Between a motor and the crank of a paint pump, this double gear turns with its own 8 mm hardened shaft, which is pressed into it. Measured forward from the rear bush's face, the front bush's face is at 20.5 mm; the motor's pinion (14 teeth, module 1, profile shift +0.2, 19,700 rpm) covers −0.5 to 9 mm at 30 mm centre distance; the crank's wheel (60 teeth, module 1.25, no shift) covers 10.5 to 18.5 mm at 48.125 mm. Both have 20 degree teeth. The crank needs up to 8.1 N·m, 28 times a second, in grease. Yearly need: 30,000.

The centre distances fix the teeth: 2 × 30 − 14 = 46 at module 1, and 2 × 48.125 / 1.25 − 60 = 17 at module 1.25. The 46-tooth wheel gets a shift of −0.2 to match the motor pinion's +0.2 at that distance.

At the crank's wheel, 8.1 N·m on 37.5 mm radius is 216 N. Over 8 mm of face that bends the small teeth with about 72 MPa, well within hardened sintered steel. Sintering also suits the shape, which has two levels and one pressing direction, and makes both sets of teeth without cutting.

The wheel is 8 mm wide and the whole gear 19.5 mm long, which leaves 0.5 mm to each bush. The bore is 0.03 mm under the shaft for the press fit, with 5 mm of metal between it and the small teeth's roots.

The part in CadQuery (millimetres):

```python
"""Cluster gear. z = 0 is the wheel's rear face, 0.5 mm ahead of the rear bush's face, and z runs forward.
CLUSTER_SEATS holds the seats of the front and the rear bush's flange, and counts backward."""

from math import acos, cos, pi, radians, sin, tan
import cadquery as cq

WHEEL_TEETH = 46
FAST_MODULE = 1
SHIFT = 0.2
PINION_TEETH = 17
SLOW_MODULE = 1.25
CLUSTER_SHAFT = (8, 45)
SMALL_BUSH = (8, 12, 12, 16, 2)
WHEEL_W = 8
END_PLAY = 0.5
PRESS = 0.03
CLUSTER_SEATS = (-16.75, 7.75)


def slope(angle):
    return tan(radians(angle))


def teeth(module, count, shift=0):
    """Involute spur teeth, 20 degrees, with a tooth on the x axis."""
    pitch = module * count / 2
    base, tip, root = pitch * cos(radians(20)), pitch + module * (1 + shift), pitch - module * (1.25 - shift)
    involute = lambda r: tan(acos(min(base / r, 1))) - acos(min(base / r, 1))
    half = lambda r: (pi / 2 + 2 * shift * slope(20) - 0.07) / count + involute(pitch) - involute(r)
    low = max(base, root + module / 3)
    middle = (2 * low + tip) / 3

    def at(k, r, side):
        angle = 2 * pi * k / count + side * half(r)
        return (r * cos(angle), r * sin(angle))

    wheel = cq.Workplane("XY").moveTo(*at(0, low, -1))
    for k in range(count):
        wheel = (
            wheel.threePointArc(at(k, middle, -1), at(k, tip, -1))
            .lineTo(*at(k, tip, 1))
            .threePointArc(at(k, middle, 1), at(k, low, 1))
            .threePointArc(at(k + 0.5, root, 0), at(k + 1, low, -1))
        )
    return wheel.close()


CLUSTER_Y = CLUSTER_SEATS[1] - SMALL_BUSH[4] - END_PLAY
CLUSTER_L = CLUSTER_Y - (CLUSTER_SEATS[0] + SMALL_BUSH[4] + END_PLAY)

result = (
    teeth(FAST_MODULE, WHEEL_TEETH, -SHIFT)
    .extrude(WHEEL_W)
    .union(teeth(SLOW_MODULE, PINION_TEETH).extrude(CLUSTER_L))
    .faces(">Z")
    .workplane(origin=(0, 0, 0))
    .hole(CLUSTER_SHAFT[0] - PRESS)
)
```
